When a 132 g toy quadcopter drifts into a wall at 0.5 m/s, this piece must keep the wall off one propeller. It mounts on a pod's flat top. From an upright datum line through the pod, a 1.1 mm hole for a self-tapping 1.4 x 5 mm screw, whose head is 2.7 mm across, lies 10 mm outboard and two 2.2 mm holes lie 6.6 mm outboard and 6.4 mm to each side; a 6.6 mm opening for the rotor is centred 1.4 mm inboard. The blade tips sweep a radius of 66 mm about a point 2.6 mm inboard, up to 24 mm above the face. Nothing may reach more than 106 mm from the datum line. Owners take it off with a screwdriver, and 200,000 are needed a year.

The bump carries 0.5 x 0.132 x 0.5² = 0.017 J, which a springy piece can take up by bending. Polypropylene bends far before it breaks and is light, so I mould the guard in it; the bump itself is still to be tested.

The rim is an arc of 76 mm radius about a point 9 mm outboard. It covers 62 degrees to each side and stays some 14 mm or more outside the tips. Its section is 3.2 x 2.9 mm, thinning toward ball ends that leave no sharp tip. Three spokes, 3.5 x 2.2 mm, run low under the blades and climb steeply only outside them. Pockets 0.9 mm deep in their undersides save weight and leave a zigzag rib. The root is 2.6 mm thick and stays clear of the rotor's opening. Two pegs, 3.2 mm long, stop it from turning, and one screw holds it down.

CAD program (FreeCAD, mm):

```python
"""Guard. The datum line is x = y = 0, with x outboard and z up; the pod's flat top lies at z = 6.2."""

import math
import FreeCAD as App
import Part
from FreeCAD import Vector

DRAFT = 0.7  # degrees, on the pegs and the screw's well
POD_TOP = 6.2
CLEAR = 1.6
WELL = 3.1
RIM_CENTRE, RIM_R, RIM_Z, RIM, RIM_FULL, RIM_END, RIM_NECK = 9, 76, 27.6, (3.2, 2.9), 51, 62, 1.9
BALL, NUB, NUB_TOP = 4.4, 2.4, 30.6
SPOKE, SPOKE_ANGLE, SPOKE_Z = (3.5, 2.2), 46, 7.5
SPOKE_RISE = [(30, SPOKE_Z), (42, 7.8), (53, 9.1), (63, 12.7), (70.3, 18.4), (RIM_R - 0.5, RIM_Z)]  # distance from the rim's centre, height
SPOKE_TANGENTS = [(1, 0), (0.45, 0.89)]
LATTICE_FROM, LATTICE_STEP, LATTICE_COUNT, LATTICE_DEPTH = 21, 4.4, 8, 0.9
GUARD_ROOT = [(6.2, 0), (3.6, 6.6), (6.8, 9.8), (9.6, 6.6), (13.4, 2.6)]
GUARD_ROOT_T, GUARD_SCREW_X, GUARD_SEAT = 2.6, 10, 7.4
GUARD_PEG, GUARD_PEG_L, GUARD_PEG_AT = 2, 3.2, (6.6, 6.4)


def lean(length, angle=DRAFT):
    return length * math.tan(math.radians(angle))


def taper(d, start, end, angle=DRAFT):
    """A round boss, post or well that is d across at start and widens toward end."""
    length = abs(end - start)
    return Part.makeCone(d / 2, d / 2 + lean(length, angle), length, Vector(0, 0, start), Vector(0, 0, end - start))


def rounded(points, radius):
    """A closed outline through the points, with its corners rounded."""
    arcs = []
    for before, corner, after in zip(points[-1:] + points[:-1], points, points[1:] + points[:1]):
        u = (before - corner).normalize()
        v = (after - corner).normalize()
        half = u.getAngle(v) / 2
        inward = (u + v).normalize()
        reach = radius / math.tan(half)
        arcs.append((corner + u * reach, corner + inward * (radius / math.sin(half) - radius), corner + v * reach))
    edges = []
    for arc, following in zip(arcs, arcs[1:] + arcs[:1]):
        edges.append(Part.Arc(*arc).toShape())
        edges.append(Part.LineSegment(arc[2], following[0]).toShape())
    return Part.Wire(edges)


def spoke(angle):
    """A spoke along x that, turned by its angle, ends in the rim; a zigzag rib is left between the pockets of its underside."""
    along, aside = RIM_CENTRE * math.cos(math.radians(angle)), RIM_CENTRE * math.sin(math.radians(angle))
    points = [Vector(along + math.sqrt(r * r - aside * aside), 0, z) for r, z in SPOKE_RISE]
    start = Vector(GUARD_SCREW_X - 1, 0, SPOKE_Z)
    first, last = [Vector(x, 0, z) for x, z in SPOKE_TANGENTS]
    curve = Part.BSplineCurve()
    curve.interpolate(Points=points, InitialTangent=first, FinalTangent=last)
    path = Part.Wire([Part.LineSegment(start, points[0]).toShape(), curve.toShape()])
    w, h = SPOKE[0] / 2, SPOKE[1] / 2
    section = rounded([start + Vector(0, y, z) for y, z in ((-w, -h), (w, -h), (w, h), (-w, h))], 0.65)
    bar = path.makePipeShell([section], True, False)
    pockets = []
    for k in range(2 * LATTICE_COUNT):
        x, way = LATTICE_FROM + k * LATTICE_STEP * 0.65, (-1) ** k
        corners = [Vector(x + way * a, way * b, 0) for a, b in ((-2, -0.95), (2, -0.95), (0, 0.6))]
        pockets.append(Part.Face(Part.makePolygon(corners + corners[:1])).extrude(Vector(0, 0, RIM_Z)))
    lowered = bar.translated(Vector(0, 0, LATTICE_DEPTH - SPOKE[1]))
    return bar.cut(Part.makeCompound(pockets).common(lowered))


def on_rim(angle):
    """The centre of the rim's cross-section at an angle from its middle, and the direction outward from there."""
    outward = Vector(math.cos(math.radians(angle)), math.sin(math.radians(angle)), 0)
    return Vector(RIM_CENTRE, 0, RIM_Z) + outward * RIM_R, outward


# the rim thins toward its ball ends
count = 12
sections = []
for k in range(-count, count + 1):
    angle = RIM_END * k / count
    thin = max(abs(angle) - RIM_FULL + 5, 0) ** 2 / (RIM_END - RIM_FULL + 5) ** 2
    centre, outward = on_rim(angle)
    tall = (RIM[1] + (RIM_NECK + 0.1 - RIM[1]) * thin) / 2
    wide = (RIM[0] + (RIM_NECK - RIM[0]) * thin) / 2
    # an ellipse starts on its major axis
    if wide > tall:
        ellipse = Part.Ellipse(centre + outward * wide, centre - Vector(0, 0, tall), centre)
    else:
        ellipse = Part.Ellipse(centre + Vector(0, 0, tall), centre + outward * wide, centre)
    sections.append(Part.Wire([ellipse.toShape()]))
rim = Part.makeLoft(sections, True, False, False, 8)
balls = [Part.makeSphere(BALL / 2, on_rim(angle)[0]) for angle in (RIM_END, -RIM_END)]

nub = taper(NUB - 0.3, NUB_TOP - RIM_Z, 0, 3)
nub = nub.makeFillet(0.7, [e for e in nub.Edges if e.CenterOfMass.z > NUB_TOP - RIM_Z - 0.01])
nub = nub.translated(on_rim(0)[0])

spokes = [spoke(0)]
side_spoke = spoke(SPOKE_ANGLE)
for angle in (SPOKE_ANGLE, -SPOKE_ANGLE):
    spokes.append(side_spoke.rotated(Vector(0, 0, 0), Vector(0, 0, 1), angle))

outline = GUARD_ROOT[::-1] + [(x, -y) for x, y in GUARD_ROOT[1:]]
root = Part.Face(rounded([Vector(x, y, POD_TOP) for x, y in outline], 0.8)).extrude(Vector(0, 0, GUARD_ROOT_T))

peg = taper(GUARD_PEG - 0.08, POD_TOP - GUARD_PEG_L, POD_TOP)
peg = peg.makeChamfer(0.3, [e for e in peg.Edges if e.CenterOfMass.z < POD_TOP - GUARD_PEG_L + 0.01])
pegs = [peg.translated(Vector(GUARD_PEG_AT[0], way * GUARD_PEG_AT[1], 0)) for way in (1, -1)]

guard = rim.multiFuse(balls + [nub] + spokes + [root] + pegs).removeSplitter()

well = taper(WELL, GUARD_SEAT, POD_TOP + GUARD_ROOT_T + 1).translated(Vector(GUARD_SCREW_X, 0, 0))
guard = guard.cut(well)
guard = guard.cut(Part.makeCylinder(CLEAR / 2, 2 * GUARD_SEAT, Vector(GUARD_SCREW_X, 0, 0)))

result = guard
Part.show(result)
```
